In a 15 A, 125 V outlet, one flat plug blade, 6.35 × 1.5 mm, needs a sprung connection that also joins the strip's wiring. Take as datum the plastic seat under the contact, at the blade's middle. The blade comes down to 5.5 mm above the seat. Posts hold the contact down from about 4.6 mm either side of the middle, or 3.8 mm at the line pole, and a wall stands at 5.9 mm on the +x side. A 2 mm bus wire runs along x, 5.5 mm below the seat, and a 14 AWG lead must join there too; the next pole's wire is 6.35 mm to the side and needs 2 mm of air. Two such contacts and a ground contact, which gives about 5 N, must together hold a plug with 13 to 67 N. The yearly quantity is 480,000.

The job calls for a spring that conducts and takes solder: 0.8 mm phosphor bronze, stamped, closed on a multi-slide and tinned. Two leaves, 6.4 mm wide, rise from a 3 mm spine and lean in to a throat of 0.24 mm. The blade opens each by 0.63 mm. As a cantilever 14 mm long, a leaf would press with 21 N; I count on 19 N, as the spine gives too. At a friction of 0.3 a blade is held with 2 × 19 × 0.3 = 11 N, so a plug needs about 28 N. Root strain is 1.5 × 0.8 × 0.63 / 14² = 0.39 percent, and the leaves spring back.

The tips flare by 35 degrees to let the blade in. The spine runs 5.7 mm out, under the post. On the other side a strap turns down into a 5 mm tail, which leaves 2.85 mm to the next wire. Its two closed 2.3 mm eyes hold bus and lead before soldering.

The part in CadQuery (millimetres):

```python
"""Blade contact."""

import math

import cadquery as cq

CORNER_R = 0.5
STRIP, STRIP_R, SPINE = 0.8, 1.6, 3
FLARE_L, FLARE = 1.4, 35
TAIL_W, TAIL_L, TAIL_R, STRAP_FLAT = 5, 12, 2.4, 0.2
BLADE_CONTACT = {"leaf": 6.4, "length": 9.6, "lean": 17, "neck": 4.2, "tongue": 5.7, "strap": TAIL_W}  # throat 0.24, 19 N a leaf on a 1.5 blade
EYE, BUS_EYE, LEAD_EYE = 2.3, 5.5, 9.5  # closed eyes in each tail hold the bus and a 14 AWG lead before they are soldered


def polar(point, distance, angle):
    """The point at a distance and an angle from another."""
    a = math.radians(angle)
    return (point[0] + distance * math.cos(a), point[1] + distance * math.sin(a))


def make_leaf(leaf, length, lean):
    """A contact's leaf, from the spine over the throat to the flared tip."""
    mid_r = STRIP_R + STRIP / 2
    outer_r = STRIP_R + STRIP
    root = (SPINE / 2, outer_r)  # centres of the two bends
    throat = polar(polar(root, 2 * mid_r, lean), length, 90 + lean)

    outer_end = polar(throat, -STRIP_R, -FLARE)
    inner_end = polar(throat, -outer_r, -FLARE)
    return (
        cq.Workplane("YZ")
        .lineTo(SPINE / 2, 0)
        .tangentArcPoint(polar(root, outer_r, lean), relative=False)
        .lineTo(*polar(throat, -STRIP_R, lean))
        .tangentArcPoint(outer_end, relative=False)
        .lineTo(*polar(outer_end, FLARE_L, 90 - FLARE))
        .lineTo(*polar(inner_end, FLARE_L, 90 - FLARE))
        .lineTo(*inner_end)
        .tangentArcPoint(polar(throat, -outer_r, lean), relative=False)
        .lineTo(*polar(root, STRIP_R, lean))
        .tangentArcPoint((SPINE / 2, STRIP), relative=False)
        .lineTo(0, STRIP)
        .close()
        .extrude(leaf / 2, both=True)
    )


def make_tail(neck, strap):
    """A strap that turns down into a tail with two eyes."""
    outer_x = -neck - TAIL_R - STRIP
    tail = (
        cq.Workplane("XZ")
        .moveTo(-neck + STRAP_FLAT, 0)
        .lineTo(-neck, 0)
        .tangentArcPoint((-neck - TAIL_R, -TAIL_R), relative=False)
        .lineTo(-neck - TAIL_R, -TAIL_L)
        .lineTo(outer_x, -TAIL_L)
        .lineTo(outer_x, -TAIL_R)
        .tangentArcPoint((-neck, STRIP), relative=False)
        .lineTo(-neck + STRAP_FLAT, STRIP)
        .close()
        .extrude(strap / 2, both=True)
        .edges("|X")
        .edges("<Z")
        .fillet(CORNER_R)
    )
    eyes = (
        cq.Workplane("YZ", origin=(-neck, 0, 0))
        .pushPoints([(0, -BUS_EYE), (0, -LEAD_EYE)])
        .circle(EYE / 2)
        .extrude(-TAIL_R - STRIP)
    )
    return tail.cut(eyes)


def make_contact(leaf, length, lean, neck, tongue, strap):
    """Two leaves rise from a spine on z = 0; at its -x end a strap turns down into a tail with two eyes."""
    spine = cq.Workplane("XY", origin=(-neck, 0, 0)).box(
        neck + tongue, SPINE, STRIP, centered=(False, True, False)
    )
    side = make_leaf(leaf, length, lean)
    return spine.union(side).union(side.mirror("XZ")).union(make_tail(neck, strap))


result = make_contact(**BLADE_CONTACT)
```
